- Holds the pelvis of a 2 m posed figure together: one top plate and four lower plates, all horizontal.
- Datum: underside of the top plate, midway between the two hip pins. y points backward, z up.
- Lower plates: 9.5 mm thick, mid-planes at z = -15.25, -35.25, -55.25 and -75.25. At the middle they reach y = ±70. They may be cut to suit and slide on from the front.
- The top plate is 9.5 mm thick and may be cut into.
- Upright hip pins stand at x = ±65. The leaves of each hip run between the plates with only 0.5 mm clear per face, so the pitch must hold in dry and damp air.
- Load: a leg held level puts 24 N m on one side.
- One a year.

Spacers between the plates would add up their thickness errors and swell with the weather. One upright board with the pitch cut into its edge avoids both. I rout it from birch plywood, faced to 21.95 mm.

Three slots, 9.7 mm high for the 9.5 mm plates, run in from the front edge at y = -48 to y = 31.5. The plates are notched from behind, so each pair is halved together. Each slot runs 3.5 mm past the halving line at y = 28, which keeps the cutter's corner radius clear of the plate. Behind the slots 37.5 mm of solid wood ties everything together.

The lowest plate lies in an open rebate, flush with the bottom. On top, a 22 mm square tenon, 9 high, enters the top plate, which rests on its shoulders. A 6.1 mm hole at y = -36 takes one dowel down through all four lower plates, so none can slide out forward.

CAD program (build123d, mm):

```python
"""Pelvis spine. Its slots set the pitch of the plates. The lowest one lies in a rebate, and the top one on its tenon's shoulders.

It is drawn lying down: x here is the brief's y, y here is the brief's z less 77.75, and z runs through the thickness, whose middle is at 11.
"""

import math
from build123d import *

Z = Vector(0, 0, 1)
PLY = 10
PAD = 22
PLAY = 0.05  # what facing takes off the nominal thickness
FIT = 0.2  # a slot's height over the thickness of its plate
INSIDE_R = 3.5
SHARP_ENOUGH = math.sin(math.radians(18))  # a slighter inside corner needs no radius
LEAD_IN = 0.6
DOWEL_HOLE = 6.1
RUN = 0.5  # clear on each face of a leaf
LEAF = PLY - RUN
KEY_DEPTH = 9
HIP_Z = 1075
WAIST_Z = 1188
COMB_LEAVES, PELVIS_BOTTOM = 5, -55
PELVIS_TOP = HIP_Z + PELVIS_BOTTOM + 2 * COMB_LEAVES * PLY - WAIST_Z
PELVIS_FLOOR = PELVIS_TOP - RUN / 2
PELVIS_LEVELS = [PELVIS_TOP - (2 * k + 2.5) * PLY for k in range(COMB_LEAVES - 1)]  # the middles of the plates under the top one
SPINE_FRONT, SPINE_HALVING, SPINE_BACK, SPINE_DOWEL_Y = -48, 28, 69, -36  # those plates are halved into an upright spine, and pinned


def outline(corners):
    """The sketch of an outline, with the cutter's radius in its inside corners."""
    circles = [(Vector(u, v), r[0] if r else 0) for u, v, *r in corners]
    if sum(a.cross(b).Z for (a, _), (b, _) in zip(circles, circles[1:] + circles[:1])) < 0:
        circles.reverse()
    runs = []
    for (a, ra), (b, rb) in zip(circles, circles[1:] + circles[:1]):
        outward = (b - a).normalized().rotate(Axis.Z, -math.degrees(math.acos((ra - rb) / (b - a).length)))
        runs.append((a + outward * ra, b + outward * rb))
    inside = []
    with BuildSketch() as sketch:
        with BuildLine():
            for (_, r), (a, b), (c, d) in zip(circles, runs[-1:] + runs, runs):
                if r:
                    TangentArc(b, c, tangent=b - a)
                elif (b - a).normalized().cross((d - c).normalized()).Z < -SHARP_ENOUGH:
                    inside.append(c)
                Line(c, d)
        make_face()
        if inside:
            fillet([v for v in sketch.vertices() if any((Vector(v) - c).length < 0.001 for c in inside)], INSIDE_R)
    return sketch.sketch


def faced(corners, thickness=PLY, play=PLAY):
    """A plate that is faced to size on both sides."""
    extrude(Pos(0, 0, play / 2) * outline(corners), amount=thickness - play, dir=Z)


def bore(diameter, *places):
    with Locations(*places or [(0, 0)]):
        Hole(diameter / 2)


def ease_rim(upper=True):
    """The lead-in on both sides of a leaf that meshes with others, or of a tenon."""
    flats = faces().filter_by(Plane.XY).sort_by(Axis.Z)
    chamfer(flats[0].outer_wire().edges() + (flats[-1].outer_wire().edges() if upper else []), LEAD_IN)


def edge_hole(diameter, at, angle, thickness, depth=None):
    """A hole in the middle of the thickness, at that angle to u: from edge to edge, or that deep from a point of the edge."""
    with Locations(Pos(*at, thickness / 2) * Rot(0, 0, angle) * Rot(0, 90, 0)):
        Hole(diameter / 2, depth)


def tenon(at, angle, width, depth, thickness=PLY, reliefs=(-1, 1), play=PLAY):
    """A tenon that stands out of a faced plate's edge at that angle to u, with a relief for the cutter on each side."""
    with Locations(Pos(*at, thickness / 2) * Rot(0, 0, angle)):
        Box(depth, width, thickness - play, align=(Align.MIN, Align.CENTER, Align.CENTER))
        for way in reliefs:
            bore(2 * INSIDE_R, (0, way * (width / 2 + INSIDE_R)))


*slots, lowest = PELVIS_LEVELS
top, half, end = PELVIS_FLOOR - LEAF, (LEAF + FIT) / 2, SPINE_HALVING + INSIDE_R
teeth = [corner for z in slots for corner in ((SPINE_FRONT, z + half), (end, z + half), (end, z - half), (SPINE_FRONT, z - half))]
rebate = [(SPINE_FRONT, lowest + LEAF / 2), (end, lowest + LEAF / 2), (end, lowest - LEAF / 2), (SPINE_BACK, lowest - LEAF / 2)]
with BuildPart() as part:
    faced([(SPINE_BACK, top), (SPINE_FRONT, top), *teeth, *rebate], PAD)
    tenon((0, top), 90, PAD, KEY_DEPTH, PAD)
    ease_rim()
    edge_hole(DOWEL_HOLE, (SPINE_DOWEL_Y, top), 90, PAD)

result = part.part
```
